- Closes the front of a gear pocket that spans two stacked aluminium blocks, keeps grease in and loose wires out.
- Datum: the joint between the blocks is z = 0, their middle x = 0; both are 54 mm wide and flush in front, with upright edges rounded to 1.5 mm.
- Pocket, three joined circles: radius 11 at x = 14.8, z = -8; radius 12 at 12.8, 12.9; radius 15.5 at 0, 22.5.
- The gears end 0.3 mm behind the front face.
- Tapped M2.5 holes at (-19, 30), (19, 30) and (-10.5, -10).
- A sensor lead passes at x = -21 to -14.5, below z = -3.5, and must stay free.
- Upper block ends at z = 40.
- An outer shell leaves 1.8 mm in front at the lower edge.
- No load but handling. 1,000 a year.

A flat lid with no load needs only to stay flat and clean. Stainless 304, 1 mm thick, does that without a coating and leaves 0.8 mm to the shell at the tightest place. It is laser-cut, with nothing to bend.

The outline is a polygon that follows the pocket and laps its edge by 0.68 mm or more, the least being beside the lower gear. There the block's rounding starts at x = 25.5, short of the pocket's edge at 25.8, so the plate doesn't seat: a slit up to 0.03 mm wide and 5 mm long stays open. That is too narrow for wires, and for the gears' NLGI 2 grease, which doesn't flow unless it is pressed. The plate spans 49.5 x 59.5 mm. On the lower left it steps back to x = -13.5, so the sensor's lead passes 1 mm clear.

Three 2.9 mm holes match the threads. Two of them lie on the upper block and one on the lower, so the plate bears on both faces across the joint. Corners are rounded to 2 mm for the hands that fit it.

CAD program (build123d, mm):

```python
"""Gear cover, lying flat: its y is the brief's z, and its back lies on z = 0."""

from build123d import *

CLEAR = {2: 2.4, 2.5: 2.9, 3: 3.4, 4: 4.5, 6: 6.6}
COVER_SCREWS = [(-19, 30), (19, 30), (-10.5, -10)]  # the brief's x and z
COVER_T = 1
COVER_OUTLINE = [(-13.5, -14), (0, -20), (26.5, -20), (26.5, 39.5), (-23, 39.5), (-23, 22), (-13.5, 8)]  # the brief's x and z

with BuildPart() as cover:
    with BuildSketch() as flat:
        Polygon(*COVER_OUTLINE, align=None)
        fillet(flat.vertices(), 2)
        with Locations(*COVER_SCREWS):
            Circle(CLEAR[2.5] / 2, mode=Mode.SUBTRACT)
    extrude(amount=COVER_T)

result = cover.part
```
